This part carries one side of a 4.5 kg unit in a 19 inch rack; two are used per unit, so 6,000 a year. Take as datum the corner where the body's side meets the back of the 3 mm front panel, at mid-height: the panel runs 27 mm outward and is 44 mm high, with slots 11 wide and 7 high centred 18.5 mm out and 15.9 mm above and below, and the rack's screws go through panel and part together into the rail behind. The body offers M4 threads 12.5 mm back at 9 mm above and below, and 37 mm back at mid-height; beside the body there is 11 mm to the rack's edge, screw heads (3.1 mm) and washers (0.5 mm) included. In a van each side takes 44 N down and a moment of 6.1 N·m that tips the rear downward.

The moment becomes a pull and a push of 6.1 / 0.03175 = 192 N at the two slots, which bends the outward leg and, hardest, the side leg just behind the corner. In 2.5 mm DC01, with half the 43 mm height behind each slot and 17.25 mm from slot to the middle of the side leg's thickness, the stress is 6 x 192 x 17.25 / (21.5 x 2.5²) = 148 MPa. The steel yields at 140 or more, so the softest sheet just yields at its skin; the leg folds only when its whole thickness yields, at 1.5 x 140 = 210. The panel, clamped in front by the same screws, takes a share that this sum leaves out. In 2 mm sheet the same sum gives about 234, and the softest sheet would fold.

So it is a plain L: 27 mm outward behind the panel, 45 mm back along the body. With washer and head the side leg takes 6.1 of the 11 mm. The slots repeat the panel's, and the three side holes are 4.5 mm for M4.

It is symmetrical about mid-height, so one part fits both sides, and 6,000 a year pay for a piercing and blanking die. The bend has a 2.5 mm inside radius, the nearest holes start 5 mm clear of it, and the free corners are rounded. Powder coat finishes it.

The part in OpenSCAD (millimetres):

```openscad
// Rack angle.

$fn = 96;

WIDTH = 482;
BODY_W = 428;
CLEAR_M4 = 4.5;
PANEL_T = 3;
RACK_PITCH = [465, 31.75];
RACK_SLOT = [11, 7];
EAR_H = 43;
EAR_Y = 48;
EAR_T = 2.5;
EAR_SCREWS = [[15.5, -9], [15.5, 9], [40, 0]];  // back from the panel's front face, and up from mid-height

FLANGE = (WIDTH - BODY_W) / 2;
DEPTH = EAR_Y - PANEL_T;
BEND = 2 * EAR_T;

eps = 0.01;

function bend_arc(r, angles) =
    [for (a = angles) [BEND + r * cos(a), BEND + r * sin(a)]];

module profile() {
    polygon(concat(
        [[0, DEPTH]],
        bend_arc(BEND, [180 : 3.75 : 270]),
        [[FLANGE, 0], [FLANGE, EAR_T]],
        bend_arc(BEND - EAR_T, [270 : -3.75 : 180]),
        [[EAR_T, DEPTH]]
    ));
}

// Face of one leg, with its two far corners rounded
module leg_outline(length) {
    hull() {
        translate([-eps, -EAR_H / 2])
            square([eps, EAR_H]);
        for (side = [-1, 1])
            translate([length - EAR_T, side * (EAR_H / 2 - EAR_T)])
                circle(r = EAR_T);
    }
}

module angle() {
    intersection() {
        linear_extrude(EAR_H + 2 * eps, center = true)
            profile();
        rotate([90, 0, 0])
            linear_extrude(2 * DEPTH + 2 * eps, center = true)
                leg_outline(FLANGE);
        rotate([90, 0, 90])
            linear_extrude(2 * FLANGE + 2 * eps, center = true)
                leg_outline(DEPTH);
    }
}

module slot(size) {
    hull()
        for (side = [-1, 1])
            translate([side * (size[0] - size[1]) / 2, 0])
                circle(d = size[1]);
}

module slots() {
    for (side = [-1, 1])
        translate([(RACK_PITCH[0] - BODY_W) / 2, EAR_T + eps, side * RACK_PITCH[1] / 2])
            rotate([90, 0, 0])
                linear_extrude(EAR_T + 2 * eps)
                    slot(RACK_SLOT);
}

module screws() {
    for (p = EAR_SCREWS)
        translate([-eps, p[0] - PANEL_T, p[1]])
            rotate([0, 90, 0])
                cylinder(d = CLEAR_M4, h = EAR_T + 2 * eps);
}

difference() {
    angle();
    slots();
    screws();
}
```
